The three large joints of a robot arm each need a lid at the back of the motor, which holds the rear bearing and carries the brake. That makes 120 a year. Depths are from the housing's end face.

The housing is bored 50 mm and is 62 mm outside. Three M2.5 threads on a 56 mm circle take the board's spacers, whose studs are 6 mm long. The motor's windings end 10.5 mm inside. A steel plate, 0.76 mm thick, 49 mm outside and bored 32.6 mm, with a 5 mm slot for the motor's lead, is glued to the lid's inner face and keeps the motor's field from the encoders.

The rear bearing, 32 mm outside, lies from 8 to 1 mm inside. It must slide, as a wave spring behind it (25 × 31.6 mm, 1.5 mm high when fitted, 80 N) preloads the shaft.

The brake is 48 mm across and seats 2 mm behind the end face. Two M2.5 × 20 screws pass through its 13 mm body, on a 43 mm circle, 90° to either side of one spacer; it holds 0.6 N m.

The motor's 2.4 mm lead comes out at 22 mm radius, 140° anticlockwise from that spacer as seen from behind, with its plug already on. From there it slants outward past the brake, through a 5 mm slot in the housing's wall that runs 7.5 mm deep from the end face.

Everything here is round and shares one axis, so the lid is turned from 6061 bar, then drilled and tapped on the mill.

A 49.96 mm spigot, 8.5 mm deep, centres it in the housing and stays 2 mm clear of the windings, or 1.24 mm with the steel plate on it. A 2 mm flange lies on the end face. The spacers' studs pass through it into the housing, with 4 mm of thread, so the lid needs no screws of its own.

The bearing's seat is 32.02 mm, a sliding fit. It ends in a lip 1.5 mm thick, bored 25 mm, which backs the spring. The depth leaves exactly the spring's 1.5 mm.

The brake's two threads run right through the 10.5 mm body and take 7 mm of screw. Holding 0.6 N m puts only 14 N on each.

A 5 mm slot, open to the rim and in line with the housing's, lets the lead be laid in sideways with its plug on. The spigot's 0.04 mm of play is a weak spot, since it lets the rear bearing sit slightly off centre.

The part in FreeCAD (millimetres):

```python
"""End shield large. z runs from the spigot's inner end back to the brake; the housing's end face is at z = 8.5."""

import math
import FreeCAD as App
import Part
from FreeCAD import Vector

CLEARANCE = {2.5: 2.9, 3: 3.4, 4: 4.5, 5: 5.5}
SLIP = 0.04
LEAD_ANGLE = 230
LEAD_NOTCH = 5
SHIELD_FLANGE, END_FLOAT, SPRING_ROOM = 2, 0.5, 1.5

bearing = (20, 32, 7)
stator = (32, 50)
body, spacer_r, lead_r = 62, 28, 22
brake_bolts = (43, 2, 2.5, 20)
spring = (25, 31.6, 0.5, 80)
lead_in = 0.3

# the rear bearing slides in the end shield, and a wave spring preloads both bearings
shield_seat = END_FLOAT + bearing[2] + SPRING_ROOM
shield_thick = shield_seat + 1.5


def contour():
    """Half the section of a turned shape as (r, z), with a lead-in on each outer corner."""
    spigot_r, flange_r = (stator[1] - SLIP) / 2, body / 2
    seat_r, spring_r = (bearing[1] + SLIP / 2) / 2, spring[0] / 2
    flange_z = shield_thick - SHIELD_FLANGE
    c = lead_in
    return [
        (seat_r + c, 0), (spigot_r - c, 0), (spigot_r, c),
        (spigot_r, flange_z),
        (flange_r - c, flange_z), (flange_r, flange_z + c),
        (flange_r, shield_thick - c), (flange_r - c, shield_thick),
        (spring_r + c, shield_thick), (spring_r, shield_thick - c),
        (spring_r, shield_seat + c), (spring_r + c, shield_seat),
        (seat_r, shield_seat),
        (seat_r, c),
    ]


def turn(points):
    corners = [Vector(r, 0, z) for r, z in points]
    profile = Part.Face(Part.makePolygon(corners + corners[:1]))
    return profile.revolve(Vector(0, 0, 0), Vector(0, 0, 1), 360)


def pins(spots, d, z, length):
    return [Part.makeCylinder(d / 2, length, Vector(x, y, z)) for x, y in spots]


def circle_of(diameter, count, first=0):
    return [(diameter / 2 * math.cos(a), diameter / 2 * math.sin(a)) for a in (math.radians(first + 360 * k / count) for k in range(count))]


def lead_notch(r, z, depth):
    """Open to the rim, so that the motor's lead is laid in with its plug on."""
    half = LEAD_NOTCH / 2
    end = Part.Arc(Vector(r, half, z), Vector(r - half, 0, z), Vector(r, -half, z)).toShape()
    sides = Part.makePolygon([Vector(r, -half, z), Vector(r + 20, -half, z), Vector(r + 20, half, z), Vector(r, half, z)])
    notch = Part.Face(Part.Wire([end] + sides.Edges)).extrude(Vector(0, 0, depth))
    return notch.rotated(Vector(0, 0, 0), Vector(0, 0, 1), LEAD_ANGLE)


spacer_spots = circle_of(2 * spacer_r, 3, 90)
brake_spots = circle_of(*brake_bolts[:2])

shield = turn(contour())
shield = shield.cut(lead_notch(lead_r, 0, shield_thick)).removeSplitter()
shield = shield.cut(pins(spacer_spots, CLEARANCE[2.5], shield_thick - SHIELD_FLANGE, SHIELD_FLANGE)).removeSplitter()
shield = shield.cut(pins(brake_spots, brake_bolts[2], 0, shield_thick)).removeSplitter()

result = shield
Part.show(result)
```
